- Carries the protective window of a laser welding head, and is pulled out by hand to change it.
- Slot in the head: 38 mm wide, 10 mm high, corners rounded to 4.5 mm, running 70 mm back from the front face.
- The beam crosses the slot at right angles, 48 mm behind the front face and midway across, through an M22 x 1 thread in its roof and a 22 mm hole in its floor. Keep at least 15 mm clear for it.
- Window: 25.4 mm across, 2 mm thick. Over it goes a press-in ring seal, 26.2 mm across and 1.85 mm thick, which must be squeezed 0.2 to 0.3 mm by the slot's roof. Outside 21.8 mm its top slopes down 0.6 mm to the rim, which leads it in under the slot's mouth.
- The front face has an M4 thread 27 mm to one side of the beam, at the slot's mid-height. From the beam it extends 40 mm to that side and 22 mm to the other.
- Spatter, fumes and gloved hands.
- 120 a year.

The drawer is a flat tongue with a grip across its front, milled from 6061 and anodised. It is 9.8 mm thick in the 10 mm slot. The slot's flat floor is only 38 - 2 x 4.5 = 29 mm wide, so a square-edged tongue of 28.8 mm runs on it and is guided by the rounded corners.

The window lies in a recess 26 mm across and 3.4 mm deep, over a 17 mm hole for the beam. Window and seal together are 3.85 mm thick, so the seal stands 0.45 mm proud. Less the 0.2 mm of play, that leaves 0.25 mm at its flat top. The roof is whole only outside its 22 mm thread, where the seal's top has sloped down 0.6 x 0.1 / 2.2 = 0.03 mm, so all round it squeezes the seal 0.22 mm, which also presses the drawer down. Round the recess the tongue keeps its full width, for a 1.4 mm wall; toward the front it narrows to 24 mm and slides easily.

The 10 mm thick front closes the slot but for the 0.2 mm of play above it, and is longer on one side, where a single M4 screw holds it.

The model, in build123d:

```python
"""Window drawer. The beam runs along z, the head's front face lies at x = 48, and z = 0 is the middle of the drawer's thickness."""

from build123d import *

CLEARANCE = {3: 3.4, 4: 4.5, 5: 5.5, 6: 6.6, 8: 9, 10: 11, 12: 13.5, 16: 18}  # ISO 273, medium; M16 is 0.5 wider
HEAD_X = (-22, 48)
DRAWER_SLOT, DRAWER_UP, DRAWER_PLAY = (38, 10), 19, 0.2
WINDOW_RECESS = (26, 3.4)
CUT = Mode.SUBTRACT
DOWNWARD = (Align.CENTER, Align.CENTER, Align.MAX)
WAYS = {"+X": (1, 0, 0), "-X": (-1, 0, 0), "+Y": (0, 1, 0), "-Y": (0, -1, 0), "+Z": (0, 0, 1), "-Z": (0, 0, -1)}
CENTRE = [(0, 0)]


def facing(way, x=0, y=0, z=0):
    """The plane through a point that looks along a way. Its first axis is x, or y if it looks along x."""
    return Plane((x, y, z), (0, 1, 0) if "X" in way else (1, 0, 0), WAYS[way])


def level(z):
    return Plane.XY.offset(z)


def spots(plane, points):
    return [plane.location * Pos(*p) for p in points]


def holes(plane, d, depth, points=CENTRE):
    with Locations(*spots(plane, points)):
        Cylinder(d / 2, depth, align=DOWNWARD, mode=CUT)


def outline(*points):
    """A face through corners (x, y), rounded where a radius follows."""
    face = Face(Wire.make_polygon([p[:2] for p in points]))
    for p in points:
        if len(p) > 2 and p[2]:
            face = face.fillet_2d(p[2], [face.vertices().sort_by_distance((*p[:2], 0))[0]])
    return face if face.normal_at().Z > 0 else -face


def prism(plane, face, height, taper=0, mode=Mode.ADD):
    extrude(plane * face, amount=height, dir=plane.z_dir, taper=taper, mode=mode)


def turned(profile, plane=Plane.XY, mode=Mode.ADD):
    """Revolves corners (r, z) about a plane's normal."""
    revolve(plane * (Plane.XZ * outline(*profile)), Axis(plane.origin, plane.z_dir), mode=mode)


def bored(plane, *steps):
    """A stepped bore of (diameter, depth below the plane); a third number is the lead-in of a pilot."""
    profile, top = [(0, 0)], 0
    for d, depth, *lead in steps:
        profile += [(d / 2 + lead[0], -top), (d / 2, -top - lead[0])] if lead else [(d / 2, -top)]
        profile.append((d / 2, -depth))
        top = depth
    turned([*profile, (0, -top)], plane, CUT)


HEAD_FRONT = facing("+X", HEAD_X[1])
DRAWER_SCREW = [(-27, DRAWER_UP)]

half, side = (DRAWER_SLOT[1] - DRAWER_PLAY) / 2, [(HEAD_X[1], 12, 2.5), (26, 12, 10), (14, 14.4, 10), (-16, 14.4, 3)]
with BuildPart() as drawer:  # a seal pressed in over the window keeps it in, bears on the slot's roof, and holds the drawer down
    prism(level(-half), outline((HEAD_X[1], -36), (HEAD_X[1] + 10, -36, 2), (HEAD_X[1] + 10, 20, 2), (HEAD_X[1], 20), *side, *[(x, -y, r) for x, y, r in side[::-1]]), 2 * half)
    bored(level(half), WINDOW_RECESS, (17, 2 * half))
    holes(HEAD_FRONT.offset(10), CLEARANCE[4], 10, [(DRAWER_SCREW[0][0], 0)])

result = drawer.part
```
